- One of two arms that carry a shear's back gauge behind its blade beam.
- Datum: the blade's plane and the underside of the beam's shelf. The shelf is 40 mm thick and ends 520 mm back.
- Above the arm, a 10 mm tongue plate sits 4 mm deep in the shelf. Four M12 screws, 64 mm apart across, at 210 and 490 mm, go up into the shelf.
- Below, a 14 mm rail bed, 110 mm wide, puts the rail's seat 80 mm under the shelf. Thirteen M8 screws along its middle, 80 mm apart from 225 to 1185 mm, hold the rail.
- Bearing blocks for the gauge's screw span 150 to 1282 mm. Each hangs by two M10 screws, 84 mm apart across, the front one's at 165 mm and the rear one's at 1247 mm.
- Two end sensors mount on the side of one arm at 205 and 1195 mm, each by two M6 screws 26 mm apart.
- A plate hitting the stop pushes rearward with up to 5 kN, 425 mm below the shelf.
- 120 a year.

The arm hangs from a shelf that ends at 520 mm, yet has to hold a bearing block out to 1282 mm. I use rectangular tube, 120 × 60 mm with a 10 mm wall, in S235. It is sawn to 1132 mm, the distance over both blocks.

The 60 mm height is what tongue and rail bed leave between shelf and rail. The 120 mm width gives the 110 mm bed room for its welds.

The plate's blow acts 389 mm below the tube's middle: 5,000 × 389 = 1.95 kNm. Across the holes for the shelf's screws, the section modulus is about 34,000 mm³, so the stress is 57 MPa, even without the bed's help.

The hollow section also hides the fixing. The M12 heads bear inside on the top wall, and 20 mm holes in the bottom wall let them in.

Tongue and bed are welded on and the arm is stress-relieved before any hole is drilled, so that the holes line up.

The model, in OpenSCAD:

```openscad
// Gauge arm. Its origin is on the underside, at the front end.

$fn = 96;

eps = 0.01;

SIDES = [-1, 1];  // front, rear
// turns that point a hole's z along its way
LEFT = [0, -90, 0];
REAR = [-90, 0, 0];
DOWN = [180, 0, 0];
UP = [0, 0, 0];
GAUGE_RANGE = [20, 800];
OVERTRAVEL = 10;
ARM_Y = [150, 1282];
ARM_W = 120;
ARM_H = 60;
ARM_WALL = 10;
ARM_SCREWS = [for (x = [-32, 32], y = [210, 490]) [x, y]];
ARM_ACCESS = 20;
RAIL_Y = 705;
RAIL_HOLES = 13;
RAIL_PITCH = 80;
CARRIAGE = [110, 200, 85];
CARRIAGE_BACK = 290;
REAR_HANGER_T = 50;
HANGER_SCREWS = 84;
SENSOR_SCREWS = 26;
GAUGE_SENSOR_Y = [for (i = [0, 1])
    GAUGE_RANGE[i] + CARRIAGE_BACK + SIDES[i] * (CARRIAGE[1] + OVERTRAVEL) / 2];  // they switch halfway to the buffers
HANGER_SCREW_Y = [ARM_Y[0] + 15, ARM_Y[1] - REAR_HANGER_T + 15];

function row_of(count, pitch) = [for (k = [0 : count - 1]) (k - (count - 1) / 2) * pitch];

function span(ends) = ends[1] - ends[0];

module holes(points, way, diameter, depth) {
    for (at = points)
        translate(at) rotate(way) translate([0, 0, -eps])
            cylinder(d = diameter, h = depth + 2 * eps);
}

module rounded_rectangle(width, height, radius) {
    offset(r = radius)
        square([width - 2 * radius, height - 2 * radius], center = true);
}

module tube(width, height, wall, length) {
    linear_extrude(length)
        difference() {
            rounded_rectangle(width, height, 1.5 * wall);
            rounded_rectangle(width - 2 * wall, height - 2 * wall, wall / 2);
        }
}

// They are drilled through rail bed and tube together: the threads of rail and hangers (the bearing blocks), and the way in for the arm's own screws.
module arm_holes(start, depth) {
    holes([for (p = ARM_SCREWS) [p[0], p[1] - ARM_Y[0], start]], UP, ARM_ACCESS, depth);
    holes([for (y = row_of(RAIL_HOLES, RAIL_PITCH)) [0, RAIL_Y + y - ARM_Y[0], start]], UP, 8, depth);
    holes([for (x = row_of(2, HANGER_SCREWS), y = HANGER_SCREW_Y) [x, y - ARM_Y[0], start]], UP, 10, depth + 6);
}

module arm() {
    difference() {
        translate([0, 0, ARM_H / 2]) rotate(REAR)
            tube(ARM_W, ARM_H, ARM_WALL, span(ARM_Y));
        holes([for (p = ARM_SCREWS) [p[0], p[1] - ARM_Y[0], ARM_H]], DOWN, 13.5, ARM_WALL);
        arm_holes(0, ARM_WALL);
        holes([for (y = GAUGE_SENSOR_Y, v = row_of(2, SENSOR_SCREWS)) [ARM_W / 2, y - ARM_Y[0] + v, ARM_H / 2]],
              LEFT, 6, ARM_WALL);
    }
}

arm();
```
